To change the sanding unit on a robot's wrist quickly, part of its mount stays behind on the force sensor. That part is wanted here. Heights count from the sensor's lower face.
- Sensor: Ø66, with a Ø31.5 recess, 3 deep, in its face, and four M6 threads, 10 deep, on Ø50 at 0° and every 90°.
- Sanding unit: its lid has a Ø100 pocket, 5 deep, with four M4 threads in the floor on Ø88 at 45° and every 90°. The lid's top ends level with the sensor's face. A lower pocket, Ø72 × 6.5, gives room for screw heads.
- The unit arrives closed, so a fitter can reach it only from above, beside the sensor.
- Load: 35 N of drag, 250 below; about 3 kg of weight.
- Make 2,000 a year, for a dusty workshop.

Since the unit can only be reached from above, its four M4 screws go in from the sensor's side. On Ø88 their heads start at radius 39.3, outside the sensor's 33, so a key reaches them straight down. They are countersunk, because heads on top would stand above the lid.

The disc itself stays on the sensor by four M6 from below, through Ø6.6 holes. An M6 × 12 enters the sensor by 7, and its head hangs in the lid's lower pocket.

Everything that locates is round, so I turn it from 6061-T6 and then drill it. A spigot, Ø31.46 × 2, centres it in the sensor. The rim is Ø99.9 and centres the unit with 0.05 mm a side. At 5 mm thick it fills the pocket flush and keeps 2.5 mm of straight hole under each countersink.

The drag's 8.8 N m pulls with about 175 N on one M6. Anodising resists wear from unit changes.

CAD program (OpenSCAD, mm):

```openscad
/* Mounting disc. It stays on the sensor. The closed sanding unit hangs on it by four screws that are reached from above. */

$fn = 96;

LEAD_IN = 0.4;
PILOT = 0.02;  // play a side of a spigot in its bore
COUPLING_PLAY = 0.05;  // a side, of the rim in the lid's pocket
CLEAR_4 = 4.5;
CLEAR_6 = 6.6;
ISO_RECESS_R = 15.75;
ISO_BOLT_R = 25;
UNIT_SPIGOT = 2;
MOUNT_R = 50;
MOUNT = 5;
MOUNT_SCREW_R = 44;
MOUNT_SINK = 9.4;  // diameter of the 90 degree countersink at the top face
eps = 0.01;

module around(r, angles) {
    for (a = angles)
        rotate([0, 0, a])
            translate([r, 0, 0])
                children();
}

module through_hole(d) {
    translate([0, 0, -MOUNT - eps])
        cylinder(d = d, h = MOUNT + 2 * eps);
}

module countersink(d, wide) {
    deep = (wide - d) / 2;
    translate([0, 0, -deep])
        cylinder(r1 = d / 2, r2 = wide / 2 + eps, h = deep + eps);
}

module mount_profile() {
    rim = MOUNT_R - COUPLING_PLAY;
    spigot = ISO_RECESS_R - PILOT;
    polygon([
        [0, -MOUNT],
        [rim - LEAD_IN, -MOUNT],
        [rim, -MOUNT + LEAD_IN],
        [rim, -LEAD_IN],
        [rim - LEAD_IN, 0],
        [spigot, 0],
        [spigot, UNIT_SPIGOT - LEAD_IN],
        [spigot - LEAD_IN, UNIT_SPIGOT],
        [0, UNIT_SPIGOT]
    ]);
}

difference() {
    rotate_extrude($fn = 288)
        mount_profile();

    // sensor screws
    around(ISO_BOLT_R, [0 : 90 : 270])
        through_hole(CLEAR_6);

    // unit screws
    around(MOUNT_SCREW_R, [45 : 90 : 315]) {
        through_hole(CLEAR_4);
        countersink(CLEAR_4, MOUNT_SINK);
    }
}
```
